- Backs up a lifting handle on a thin sheet-metal cover, from inside.
- Datum: midpoint between the handle's two screws, on the inner face of the wall.
- Wall: flat aluminium sheet, 2 mm thick, with two 4.5 mm holes 120 mm apart in a level line.
- Handle outside: 8 mm rod whose ends butt on the wall, each with an M4 thread 8.5 mm deep. The bar's centre is 20 mm off the wall.
- Lifting force: 108 N upward at the bar, so it also tries to tilt the handle by 2.2 N m.
- Room inside: 18 mm deep to the control box at one end, 21 mm to the battery at the other; 21 mm below the screw line to the lamps.
- Damp, not sealed. Make 100 a year.

Bare screw heads would press on the 2 mm wall less than 4 mm from their axes, and the tilting handle would dish it. A single strap under both heads spreads that over a wide strip and ties the two points together.

I make it 24 mm wide, so it bears up to 12 mm above and below the screw line and still clears the lamps. It is 144 mm long with round ends, which keep the same 12 mm round each hole. With 3 mm of strap, the metal under each head is 5 mm instead of 2. An M4 × 12 screw then enters the rod by 7 mm, inside its 8.5 mm of thread.

The material is 5052 sheet, like metals with the wall, so damp between them does little harm. It is a plain laser-cut blank with two 4.5 mm holes, deburred because hands come near it.

The model, in FreeCAD:

```python
"""Handle strap. Spreads an end handle's load over the cover's thin wall."""

import FreeCAD as App
import Part
from FreeCAD import Vector

CLEAR = {3: 3.4, 4: 4.5, 5: 5.5, 6: 6.6, 8: 9}  # clearance holes
END_HANDLE = dict(span=120, rise=20, bend=10, tap=4, deep=8.5)
STRAP_W, STRAP_T = 24, 3

x, r = END_HANDLE["span"] / 2, STRAP_W / 2
outline = Part.Wire([
    Part.LineSegment(Vector(-x, -r, 0), Vector(x, -r, 0)).toShape(),
    Part.Arc(Vector(x, -r, 0), Vector(x + r, 0, 0), Vector(x, r, 0)).toShape(),
    Part.LineSegment(Vector(x, r, 0), Vector(-x, r, 0)).toShape(),
    Part.Arc(Vector(-x, r, 0), Vector(-x - r, 0, 0), Vector(-x, -r, 0)).toShape(),
])
strap = Part.Face(outline).extrude(Vector(0, 0, STRAP_T))
for s in (-1, 1):
    hole = Part.makeCylinder(CLEAR[4] / 2, STRAP_T + 2, Vector(s * x, 0, -1))
    strap = strap.cut(hole)

result = strap
Part.show(result)
```
